A loose 15 mm steel pin carries a levelling rod in a fork and must be kept from sliding out, yet be removable by hand for service. The pin's ends lie 1.2 mm below the fork's outer faces, in 15 mm holes; round each hole the fork is a flat eye of 48 mm with four M3 threads on a 34 mm circle. The rod pulls square to the pin, so hardly any force acts along it. Dust and splashes must stay out of the hole, and with two ends on each of four pins the robots take 800 a year.

Almost no force acts here, so a light disc of 6061-T6, turned from bar, is enough.

A spigot of 14.97 mm closes the hole and centres the disc. It is 1.2 mm long, so it just reaches the pin's end when the disc lies flat on the fork. One at each end holds the pin without a groove, ring or thread in it.

The disc is 43 mm across. That leaves about 1 mm of rim outside the countersunk M3 heads and keeps the disc 2.5 mm inside the eye's edge. It is 4 mm thick: the countersinks take 1.7 mm, and 2.3 mm remains under the heads. The outside is smooth, with no heads to catch dirt.

The model, in CadQuery:

```python
"""Rod cap."""

import cadquery as cq

PLAY = 0.03  # off a locating spigot
CLEARANCE = {3: 3.4, 4: 4.5, 6: 6.6, 8: 9, 10: 11}
SUNK_HEAD = 2.24  # ISO 10642: head over thread diameter
ROD_BEARING = (15, 21, 20)  # HK1520-2RS, in the rod's own eye, over the middle of the pin; it bears 14.6 kN, and the drive's peak torque puts up to 12.6 kN in a rod
ROD_CAP_D, ROD_CAP_PCD, ROD_CAP_SPIGOT = 43, 34, 1.2
CAP_T = 4


def rod_cap_profile():
    """Its spigot closes the pin's hole and bears on the pin's end."""
    rim, r = ROD_CAP_D / 2, (ROD_BEARING[0] - PLAY) / 2
    return [(0, CAP_T), (rim - 0.3, CAP_T), (rim, CAP_T - 0.3), (rim, 0), (r, 0), (r, 0.3 - ROD_CAP_SPIGOT), (r - 0.3, -ROD_CAP_SPIGOT), (0, -ROD_CAP_SPIGOT)]


profile = rod_cap_profile()
d = 3

cap = (
    cq.Workplane("XZ")
    .polyline(profile)
    .close()
    .revolve(360, (0, 0), (0, 1))
    .faces(">Z")
    .workplane(origin=(0, 0, CAP_T))
    .polarArray(ROD_CAP_PCD / 2, 0, 360, 4)
    .cskHole(CLEARANCE[d], SUNK_HEAD * d, 90)
)

result = cap
```
